- Job: carries two oil lines through an endlessly turning joint of a grapple, at up to 12 rpm.
- Datum: the deck on which the fixed housing stands; heights go up.
- Housing: bore 70 from -6 to 122; ports at 46 and 86; rotary seals in grooves 6 wide, centred at 26, 66 and 106.
- On top: a bronze washer 70 x 90 x 2 on the housing, and a cap of 90 held by two M8 screws 40 apart. The shaft hangs from these.
- Underneath, at -70: a distribution block with oil ways of 16 at 17 to each side of the middle, four M10 screws at ±25 by ±21, and two dowels of 12 at ±29, in line across the oil ways' line. The block turns the shaft against seal drag.
- A V-ring for a shaft of 90 seals against the housing from below.
- Oil: 350 bar, up to 117 L/min.
- 150 a year.

The seals run on this shaft under 350 bar, so it is turned from 42CrMo4 and chromed.

It has two diameters: 69.9 in the housing, and a foot of 90 that gives room for screws and dowels and a seat for the V-ring. The shoulder stays 0.4 below the housing, so the shaft hangs on the bronze washer and does not rub there.

Each line rises through a 16 bore and leaves sideways into a ring channel, 18 wide and 60 in diameter. At 117 L/min the oil runs at 9.7 m/s. The longer bore passes the other line's channel with 5 of steel between them.

The shaft must slide through its seals at assembly, and a sharp channel edge would cut them. Each channel therefore has 20° ramps, 4.5 long, at both edges. The ramps end 3.5 short of the seals' grooves, so the seals run on the full diameter.

The top end enters the seals first. A plain chamfer of 2 at 45° would be too steep, as such seals want 30° at most. The end therefore has a lead-in of 20°, 4.5 long, which brings it down to 66.6 and starts 10.5 above the top seal's groove. The bronze washer lies round this taper with about 1 of play to each side, which does no harm: it only has to lie between housing and cap.

CAD program (build123d, mm):

```python
"""Swivel shaft."""

from math import dist, radians, tan
from build123d import *

EDGE = 1  # lead-in chamfer
PLAY = 0.1  # the shaft in the housing's bore, on the diameter
DRILL_POINT = 140
PITCH = {8: 1.25, 10: 1.5, 12: 1.75, 16: 2, 20: 2.5}
OIL_WAY = 16
SWIVEL_D = 70
SWIVEL_PILOT_L = 6
SWIVEL_H = 122
SWIVEL_PORTS = (46, 86)
SWIVEL_CHANNELS = [(60, z - 9, z + 9) for z in SWIVEL_PORTS]
RAMP_L, RAMP_ANGLE = 4.5, 20  # at both edges of a channel and at the top end, so that the seals ride over them
SWIVEL_FOOT_D = 90
SWIVEL_FOOT = -70
SWIVEL_WAY_Y = 17
SWIVEL_FLOAT = 0.2
THRUST_T = 2
SWIVEL_CAP_SCREWS, FOOT_SCREWS = [(-20, 0), (20, 0)], [(s * 25, u * 21) for s in (-1, 1) for u in (-1, 1)]
FOOT_DOWELS = [(-29, 0), (29, 0)]  # these turn the shaft against the drag of its seals
DOWEL_D = 12
DOWEL_L = 40


def facing_up(face):
    return face if face.normal_at().Z > 0 else -face


def rounded(*corners):
    """A polygon through corners (x, y), or (x, y, r) where one is rounded."""
    with BuildSketch() as sketch:
        with BuildLine():
            Polyline(*[c[:2] for c in corners], close=True)
        make_face()
        for x, y, r in [c for c in corners if len(c) == 3]:
            fillet(sketch.vertices().sort_by_distance((x, y, 0))[0], r)
    return facing_up(sketch.face())


def stepped(*steps, inside=False, edge=EDGE):
    """Points (r, z) along turned steps (d, from, to), with their edges chamfered. A gap between two steps is a taper."""
    sign, points = -1 if inside else 1, []
    for before, (d, z0, z1), after in zip([None, *steps], steps, [*steps[1:], None]):
        ends = []
        for other, z, way in ((before, z0, 1), (after, z1, -1)):
            rise = edge if other is None else sign * (d - other[0]) / 2 * (z in other[1:])
            c = min(edge, max(rise, 0)) if d else 0
            ends.append([(d / 2 - sign * c, z), (d / 2, z + way * c)])
        points += ends[0] + ends[1][::-1]
    return [p for p, q in zip(points, [None, *points]) if q is None or dist(p, q) > 1e-6]


def section(outside, inside=None):
    """The half section of a turned piece, to revolve about Z."""
    inside = inside or [(0, outside[0][1]), (0, outside[-1][1])]
    return Plane.XZ * rounded(*outside, *reversed(inside))


def band(d0, d1, z0, z1):
    """The half section of a plain ring or groove."""
    return Plane.XZ * rounded((d0 / 2, z0), (d1 / 2, z0), (d1 / 2, z1), (d0 / 2, z1))


def drilled(d, depth, point=DRILL_POINT):
    """The half section of a blind hole whose mouth is at the origin, drilled toward -Z."""
    return Plane.XZ * rounded((0, 0), (d / 2, 0), (d / 2, -depth), (0, -depth - d / 2 / tan(radians(point / 2))))


def drilling(at, along, *steps):
    """A stepped hole from a point along a direction. Steps: ("drill", "flat" or "ream", d, depth), ("tap", d, depth, pitch)."""
    return {"at": at, "along": along, "steps": steps}


def tapped(at, along, d, depth, pitch=None, *more):
    pitch = pitch or PITCH[d]
    return drilling(at, along, ("drill", round(d - pitch + 0.001, 1), depth + 3 * pitch), ("tap", d, depth, pitch), *more)


def holes(drillings):
    """The solids that these drillings take away."""
    found = []
    for hole in drillings:
        mouth = Plane(hole["at"], z_dir=-Vector(hole["along"]))
        for kind, d, depth, *_ in hole["steps"]:
            with BuildPart() as cut:
                revolve(drilled(d, depth, DRILL_POINT if kind == "drill" else 180), Axis.Z)
            found.append(mouth * cut.part)
    return found


DOWN, UP = (0, 0, -1), (0, 0, 1)
SWIVEL_SHOULDER, SWIVEL_TOP = -SWIVEL_PILOT_L - 2 * SWIVEL_FLOAT, SWIVEL_H + THRUST_T
SWIVEL_SHAFT = [*stepped((SWIVEL_FOOT_D, SWIVEL_FOOT, SWIVEL_SHOULDER), (SWIVEL_D - PLAY, SWIVEL_SHOULDER, SWIVEL_TOP), edge=2)[:-2],
                ((SWIVEL_D - PLAY) / 2, SWIVEL_TOP - RAMP_L), ((SWIVEL_D - PLAY) / 2 - RAMP_L * tan(radians(RAMP_ANGLE)), SWIVEL_TOP)]  # lead-in for the seals
SWIVEL_SHAFT_HOLES = [
    *[drilling((0, s * SWIVEL_WAY_Y, SWIVEL_FOOT), UP, ("drill", OIL_WAY, z - SWIVEL_FOOT + 9)) for s, z in zip((-1, 1), SWIVEL_PORTS)],
    *[drilling((0, s * SWIVEL_D / 2, z), (0, -s, 0), ("drill", OIL_WAY, SWIVEL_D / 2 - SWIVEL_WAY_Y)) for s, z in zip((-1, 1), SWIVEL_PORTS)],
    *[tapped((*at, SWIVEL_FOOT), UP, 10, 23) for at in FOOT_SCREWS],
    *[drilling((*at, SWIVEL_FOOT), UP, ("drill", DOWEL_D - 0.2, DOWEL_L / 2 + 4), ("ream", DOWEL_D, DOWEL_L / 2 + 1)) for at in FOOT_DOWELS],
    *[tapped((*at, SWIVEL_TOP), DOWN, 8, 13) for at in SWIVEL_CAP_SCREWS]]


def ramps(channel):
    """Points (r, z) of the shallow dip that a channel is sunk in."""
    r, (_, z0, z1) = (SWIVEL_D - PLAY) / 2, channel
    low = r - RAMP_L * tan(radians(RAMP_ANGLE))
    return [(r, z0 - RAMP_L), (low, z0), (low, z1), (r, z1 + RAMP_L)]


with BuildPart() as shaft:
    revolve(section(SWIVEL_SHAFT), Axis.Z)
    for channel in SWIVEL_CHANNELS:
        revolve(Plane.XZ * rounded(*ramps(channel)), Axis.Z, mode=Mode.SUBTRACT)
        revolve(band(channel[0], SWIVEL_D, *channel[1:]), Axis.Z, mode=Mode.SUBTRACT)
    add(holes(SWIVEL_SHAFT_HOLES), mode=Mode.SUBTRACT)

result = shaft.part
```
